- Job: carries a ceramic circuit and passes its heat, 33 W, to a cooled surface below.
- Datum: plate centre, Y along its length.
- On top, centred: the ceramic's copper underside, 14.8 x 29 mm, to be soldered.
- Fixing: two M4 screws at Y ±23.8. Each presses on the plate through a sleeve of 7 mm outside diameter.
- A plastic housing locates on the plate with two pegs, 2.35 mm in diameter and 1.8 mm long, at (-6, -19) and (6, 19). The pegs must not touch the cooled surface.
- Room inside the cover: 20.1 x 86.2 mm.
- Runs at about 112 °C; 50,000 a year.

Heat enters over 14.8 x 29 mm and should leave over a larger face, so the plate must conduct well sideways and take solder. Copper does both; aluminium conducts little more than half as well and is hard to solder. A nickel coat keeps the surface solderable.

I make it 19.6 x 60 mm, nearly three times the area of the ceramic's copper. That length puts 4 mm of metal beyond each 4.5 mm screw hole. At 2.5 mm thick it is stiff between the screws, and the 1.8 mm pegs end 0.7 mm short of the cooled face.

The peg holes are 2.5 mm, which leaves 0.15 mm of play. Standing 40 mm apart, the two pegs fix both position and angle. The outline is flat with 1.5 mm corners, so a die pierces and blanks it from strip.

The part in OpenSCAD (millimetres):

```openscad
// Base plate.

$fn = 96;

MOUNT_PITCH = 47.6;
M4_CLEAR = 4.5;
MOUNTS = [[0, -MOUNT_PITCH / 2], [0, MOUNT_PITCH / 2]];
PLATE_W = 19.6;
PLATE_L = 60;
PLATE_T = 2.5;
PEGS = [[-6, -19], [6, 19]];
PEG_HOLE = 2.5;
eps = 0.01;

// A flat blank with round corners and clearance holes for M4.
module plate(size, thickness, radius, holes = []) {
    linear_extrude(thickness)
        difference() {
            offset(r = radius)
                square([size[0] - 2 * radius, size[1] - 2 * radius], center = true);
            for (p = holes)
                translate(p)
                    circle(d = M4_CLEAR);
        }
}

difference() {
    plate([PLATE_W, PLATE_L], PLATE_T, 1.5, MOUNTS);
    for (p = PEGS)
        translate([p[0], p[1], -eps])
            cylinder(d = PEG_HOLE, h = PLATE_T + 2 * eps);
}
```
